The housing of a bench laboratory pump is a bent steel shell, open at both ends. This part closes the right end.

- The shell's end is a plain cut edge, 1 mm thick. Measured from its lower front corner, the outside rises 15 mm, slopes back at 42.5° to a level top at 80 mm, and drops at the rear at 195 mm. The three upper corners have 4 mm outside radii. The underside is open.
- Two angle rails inside, along the foot of the front and rear walls, stand 2.5 mm past the shell's end and can locate the part.
- A removable bottom plate reaches 4.7 mm past the shell's end and must drop out freely.
- The pump's width allows 6 mm past the shell's end.
- Hands touch it daily, and the joint must not show after painting.
- 1,500 a year.

A flat plate welded into the shell's end would put the weld on a sharp visible corner. I draw the part as a shallow pan instead, 6 mm deep, so that the seam lies on flat walls where it can be dressed flush.

The material is DC01 steel, 1 mm thick: it draws well, and it butts edge to edge with the shell. The blank is laser cut with some to spare, drawn, and then trimmed at the rim and the foot, as a drawn edge is too uneven to butt weld; 1,500 a year carries a simple draw tool. The part is welded on before the housing is powder coated.

The pan's rim follows the shell's outline, with the same 4 mm corners. Its outer edge is rounded to 3 mm, which suits the hand and leaves a 2 mm radius inside for the draw. The lower side stays open. The inside face lies 5 mm past the seam, so the bottom plate has 0.3 mm of play. The rails' ends reach 2.5 mm into the pan and hold it in line from front to rear for welding. They don't set its height: for that, shell and pan stand with their lower edges on a flat table.

CAD program (CadQuery, mm):

```python
"""Right side.

x points to the rear, y up, and z out of the housing from the seam. The shell's lower front corner is at (-124, 5, 0).
"""

import math
import cadquery as cq

DEPTH = 195
SHEET = 1
FOOT_H, LIP_Z, DECK_Z, SLOPE = 5, 20, 85, 42.5
FRONT_Y = -124
REAR_Y = FRONT_Y + DEPTH
BROW_Y = FRONT_Y + (DECK_Z - LIP_Z) / math.tan(math.radians(SLOPE))
CREASE_R, EDGE_R, SIDE_DEPTH = 4, 3, 6


def wedge_outline(inset=0, bottom=FOOT_H):
    """The housing's side view in (x, y), inset from the outside."""
    lip = LIP_Z - inset * math.tan(math.radians(90 - SLOPE) / 2)
    brow = BROW_Y + inset * math.tan(math.radians(SLOPE) / 2)
    return [
        (FRONT_Y + inset, bottom),
        (REAR_Y - inset, bottom),
        (REAR_Y - inset, DECK_Z - inset),
        (brow, DECK_Z - inset),
        (FRONT_Y + inset, lip),
    ]


def side_form(inset=0, bottom=FOOT_H, back=0):
    """The solid that a side is drawn over: the wedge from the seam at z = 0, with its outer edges rounded."""
    return (
        cq.Workplane("XY")
        .workplane(offset=-back)
        .polyline(wedge_outline(inset, bottom))
        .close()
        .extrude(SIDE_DEPTH - inset + back)
        .edges("|Z and (not <Y)")
        .fillet(CREASE_R - inset)
        .faces(">Z")
        .edges("not <Y")
        .fillet(EDGE_R - inset)
    )


result = side_form().cut(side_form(SHEET, FOOT_H - 1, 1))
```
